- Closes the underside of a micro servo and holds its circuit board and lead. Datum: centre of its bottom face, z up, mm.
- Middle case sits on it at z 8.4: outline 23.2×12.1, R1, with two tongues reaching 0.9 down, 5 long about x −4, 10.34 across.
- Board 21×10×0.8, corners cut 3.1 at 45°, on a 0.1 film, adhesive on both faces.
- Motor: axis x 5.15, Ø12.0 can from z 4.6 up, cap down to z 3.3.
- Four M1.4×10 screws from below at x ±10.45, y ±4.9, heads Ø2.2×0.65, sunk, entering the middle case at least 2.
- Lead's rubber grommet at the −x end, centre z 7.4: waist 4.2×2.2 and 0.8 long, inner flange 6.4×4×1.5.
- Labels 8 wide, 20.5 high and 0.1 thick, one stuck on each long side, centred at x 5.15, z 11.35.
- Side plates stand 12.4 apart. Indoors, dusty. 4,000 a year.

I mill this from 6061-T6: the bay, motor seat and sides from above, then the floor and screw recesses.

The floor is 0.7 and the walls 0.8, which gives a bay of 21.6 × 10.5 round the board and matches the grommet's waist. The bay's corners are cut off by 3.2, leaving solid columns for the screws with 0.97 between hole and bay below the bay's lead-in. Towards the outside 0.35 remains, and at the motor bore's lead-in only 0.21.

Head recesses are 0.7 deep, so the 0.65 heads stay below the face, and a 10 mm screw reaches 2.3 into the middle case.

From z 3.2 up, a 12.06 bore clears the motor. The body is only 12.1 wide, so the bore opens into a 3.5 window on each side. The labels close both windows against dust and bring the width to 12.3, which still passes between the side plates. The grommet's notch is 2.0 high for a 2.2 waist, so closing the seam squeezes the rubber. A wider pocket behind it takes the inner flange.

The model, in CadQuery:

```python
"""Bottom case."""

from math import radians, tan
import cadquery as cq

CASE_L, CASE_W, CASE_R = 23.2, 12.1, 1.0
SEAM_Z = 8.4
MOTOR_X = 5.15
WINDOW_W, WINDOW_Z0, WINDOW_Z1 = 3.5, 3.2, 18.2
LEAD_IN, LEAD_ANGLE = 0.3, 30
FLARE = LEAD_IN * tan(radians(LEAD_ANGLE))  # by which the lead-in cone widens the radius of the motor's bore
SCREW_X, SCREW_Y = 10.45, 4.9
SCREW_HOLE_D = 1.6
RECESS_R = 1.25
RECESS_H = 0.7
CORNERS = [(sx * SCREW_X, sy * SCREW_Y) for sx, sy in ((-1, -1), (1, -1), (1, 1), (-1, 1))]
FLOOR_T, WALL_T, BAY_CLIP, BAY_R = 0.7, 0.8, 3.2, 1.6  # bay of the board
BAY_L, BAY_W = CASE_L - 2 * WALL_T, CASE_W - 2 * WALL_T
MOTOR_BORE_D = 12.06  # clears the can by 0.03 all round; the motor is glued to the middle case only
NOTCH_W, NOTCH_H = 4.2, 2.0  # notch for the grommet's waist
LEAD_Z = SEAM_Z - NOTCH_H / 2
BARB_ROOM_L, BARB_ROOM_W, BARB_ROOM_R, BARB_ROOM_H = 2.4, 6.6, 0.55, 4.3  # pocket for the grommet's inner flange, across the seam


def level(z, x=0.0):
    return cq.Workplane("XY", origin=(x, 0, z))


def clipped(length, width, clip, radius, z, height):
    """A rectangle with its corners cut off."""
    block = level(z).rect(length, width).extrude(height)
    return block.edges("|Z").chamfer(clip).edges("|Z").fillet(radius)


def head_recesses():
    """Corner notches for the screw heads, open to both sides."""
    size = 5 * RECESS_R
    reach = size / 2 - RECESS_R
    return (
        level(0)
        .rarray(2 * (SCREW_X + reach), 2 * (SCREW_Y + reach), 2, 2)
        .rect(size, size)
        .extrude(RECESS_H)
        .edges("|Z")
        .fillet(RECESS_R)
    )


def lead_in(d, x, z, way):
    """The cone at the mouth of a round seat that runs from height z up (1) or down (-1)."""
    return cq.Workplane(
        obj=cq.Solid.makeCone(
            d / 2 + FLARE, d / 2 - FLARE, 2 * LEAD_IN, cq.Vector(x, 0, z), cq.Vector(0, 0, way)
        )
    )


def seam_cuts():
    """What the bottom and middle cases share across their seam: the motor's bore, its two windows and the room of the grommet's inner flange."""
    window_h = WINDOW_Z1 - WINDOW_Z0
    bore = level(WINDOW_Z0, MOTOR_X).circle(MOTOR_BORE_D / 2).extrude(window_h)
    windows = level(WINDOW_Z0, MOTOR_X).rect(WINDOW_W, 2 * CASE_W).extrude(window_h)
    barb_room = (
        level(LEAD_Z, (BARB_ROOM_L - BAY_L) / 2)
        .box(BARB_ROOM_L, BARB_ROOM_W, BARB_ROOM_H)
        .edges("|Z")
        .fillet(BARB_ROOM_R)
    )
    return bore.union(windows).union(barb_room)


case = level(0).rect(CASE_L, CASE_W).extrude(SEAM_Z).edges("|Z").fillet(CASE_R)
case = case.cut(clipped(BAY_L, BAY_W, BAY_CLIP, BAY_R, FLOOR_T, SEAM_Z))
bay_rim = case.faces(">Z").val().innerWires()[0]
case = case.newObject(bay_rim.Edges()).chamfer(LEAD_IN)
case = case.cut(seam_cuts())
case = case.cut(lead_in(MOTOR_BORE_D, MOTOR_X, SEAM_Z, -1))
case = case.cut(level(LEAD_Z, -CASE_L / 2).box(3 * WALL_T, NOTCH_W, NOTCH_H))
case = case.cut(head_recesses())
case = case.cut(level(0).pushPoints(CORNERS).circle(SCREW_HOLE_D / 2).extrude(SEAM_Z))

result = case
```
